A 94 kg vacuum pump stands on two steel channel rails, and four spacers carry it. Please design the spacer.

Take the top of the rail's 3 mm web as zero. The underside of the pump's aluminium support is 28 mm above it. On the spacer's axis the support has an M10 thread, 19 mm deep, and the web has an 18 mm hole. The channel is 54 mm wide inside, and the spacer stands in its middle. The spacer must stay on the rail when the pump is taken off. The screw is an M10 by 30 socket cap screw, head 16 across and 10 high, driven from below; nothing may project under the rail.

The pump's weight is uneven, so one spacer may carry about 550 N, besides the screw's clamping force of some 25 kN. Dry indoor floor. We use 4,000 a year.

The clamping force governs, not the weight. I turn the post from S235 bar, which welds well to the rail, and powder coat it after welding, with its top face and the screw's seat masked: paint there would creep, and so short a screw stretches only about 0.05 mm, so it would soon be slack.

It is 28 mm high and 32 mm across. On the aluminium, 25 kN over the ring between 32 and 11 mm (709 mm²) gives 35 N/mm², which a casting can take. In the channel 11 mm stays free on each side for the weld.

An 18 mm well, matching the hole in the web, runs 13 mm up from the bottom. The 10 mm screw head sits at its end, so its underside is 3 mm above the web's top and clear of the floor. Above the well, an 11 mm hole passes through 15 mm of solid steel. That leaves 15 mm of a 30 mm screw in the support, one and a half diameters in aluminium, and short of the thread's end.

The part in build123d (millimetres):

```python
"""Rail post."""

from build123d import *

SUPPORT_BASE = 31
RAIL_T = 3
POST_D = 32
POST_WELL = 18
POST_H = SUPPORT_BASE - RAIL_T
POST_SEAT, POST_HOLE = 13, 11
profile = [(POST_WELL / 2, 0), (POST_D / 2, 0), (POST_D / 2, POST_H), (POST_HOLE / 2, POST_H),
                   (POST_HOLE / 2, POST_SEAT), (POST_WELL / 2, POST_SEAT)]

with BuildPart() as piece:
    with BuildSketch(Plane.XZ):
        Polygon(*profile, align=None)
    revolve(axis=Axis.Z)

result = piece.part
```
